- One of two cams that press a valve's gate shut and lock it.
- Datum: follower's centre before pressing; y to the rear.
- Motion: the cam rises 18 mm past the rollers and must push the follower 3.5 mm back, then let it settle into a lock.
- Rollers, all 26 mm: follower; return roller 26.5 mm behind it, which holds the carrier down against springs; fixed back-up roller 35 mm in front of the datum once the cam has risen.
- Yoke below: top 43 mm down, 56 mm deep, centred; 6.6 mm holes at y ±19.
- Space across: 13.2 mm.
- Load per cam: 2 kN of follower thrust from the seal, 3.4 kN at worst. Pull available: 790 N.
- Without air, the thrust must hold the cam up against 143 N.
- Greased, in air; 1,000 a year.

I make the cam a wedge between follower and back-up roller, so the thrust passes straight through it. The wedge grows from 8.9 mm to 12.4 mm at the crest, which gives the 3.5 mm throw.

The ramp is 16.2°: 2 kN × tan 16.2° is 580 N, and with the 143 N it stays under 790 N. Over the crest the follower's centre runs on a 20 mm radius, and the stroke ends 9° past it. There the thrust pulls the cam up with 2 kN × tan 9°, about 315 N, well above 143 N.

One window holds both rollers, each with its own flank, so the cam also brings the follower forward again. Only the return roller meets the roof. Two lugs straddle the yoke with 0.1 mm of play, and M6 threads take screws from below.

The 12 mm plate is milled and tapped soft in 16MnCr5, case-hardened above the foot and ground. Window and back-up edge, roughed before hardening so that the case lines them, are then wire-cut in one holding, because the distance between them sets the gate's travel.

The part in OpenSCAD (millimetres):

```openscad
// Cam finger. A wedge between follower and back-up roller; two lugs straddle the yoke.
// Drawn lying flat, with the origin at the datum: x runs to the rear (the brief's y), y up, z across.

$fn = 192;
EPS = 0.01;

PITCH = 1;  // M6
CLAMP = 18;
PIVOT_Z = 210;
TAIL = 118;
// the stroke ends 9 degrees past the cams' crest, where the seal's thrust locks it against the springs
CAM_THROW = 3.5;
CREST_R = 20;
LOCK = 9;
OVERRUN = 6;
ROLLER_D = 26;
RETURN_Y = ROLLER_D + 0.5;
BACKUP_Y = -35;
TRACK_W = ROLLER_D + 0.06;
ROOT_R = 0.5;
YOKE = [260, 56, 6];
YOKE_Z = 49;
CAM_W = 82;
CAM_Y = 7;
CAM_TOP = 22;
CAM_T = 12;
CAM_LUG = 6;
CAM_GAP = YOKE[1] + 0.1;
CAM_SCREW_Y = 19;
CAM_TAP = 11.5;
CAM_FOOT = YOKE_Z - PIVOT_Z + TAIL;
CORNER_R = 2;
CREST_STEPS = 24;


module rounded_box(low, high, r) {
    offset(r = r) offset(delta = -r)
        translate(low) square(high - low);
}


// A round-ended slot along a line of points.
module slot(points, width) {
    for (i = [1 : len(points) - 1])
        hull() {
            translate(points[i - 1]) circle(d = width);
            translate(points[i]) circle(d = width);
        }
}


// Tapped hole from z = 0 upwards, with the tapping drill running on past the thread.
module tap(size, depth) {
    translate([0, 0, -EPS]) {
        cylinder(d = size, h = depth + EPS);
        cylinder(d = size - PITCH, h = depth + 3 * PITCH + EPS);
    }
}


// Follower and return roller each have a flank, which leads over a crest into the lock;
// the roof holds the carrier against the springs.
module cam_window(width) {
    for (y = [0, RETURN_Y]) {
        centre = [CAM_THROW - CREST_R, CREST_R * sin(LOCK) - CLAMP + y * CAM_THROW / TAIL];
        ramp = atan2(-centre[1], -centre[0]) - acos(CREST_R / norm(centre));
        start = -LOCK - OVERRUN;
        crest = [for (i = [0 : CREST_STEPS])
            let (a = start + (ramp - start) * i / CREST_STEPS)
            centre + [y, 0] + CREST_R * [cos(a), sin(a)]];
        slot(concat(crest, [[y, 0]]), width);
    }
    translate([0, -CLAMP - width / 2]) square([RETURN_Y, CLAMP + width]);
    slot([[0, 2], [0, 0]], width);  // only the return roller meets the roof
}


// The straight front edge runs on the back-up roller.
module cam_outline(track) {
    back = CAM_Y + CAM_W / 2;
    bottom = CAM_FOOT - CAM_LUG;
    track_end = -CLAMP - 2;

    rounded_box([BACKUP_Y + track / 2, bottom], [back, CAM_TOP], CORNER_R);
    difference() {
        rounded_box([CAM_Y - CAM_W / 2, bottom], [back, track_end], CORNER_R);
        translate([BACKUP_Y, track_end]) circle(d = track);
    }
}


module cam() {
    difference() {
        linear_extrude(height = CAM_T, center = true)
            difference() {
                cam_outline(TRACK_W);
                cam_window(TRACK_W);
                rounded_box([-CAM_GAP / 2, CAM_FOOT - 2 * CAM_LUG], [CAM_GAP / 2, CAM_FOOT], ROOT_R);
            }
        for (x = [-CAM_SCREW_Y, CAM_SCREW_Y])
            translate([x, CAM_FOOT, 0]) rotate([-90, 0, 0]) tap(6, CAM_TAP);
    }
}

cam();
```
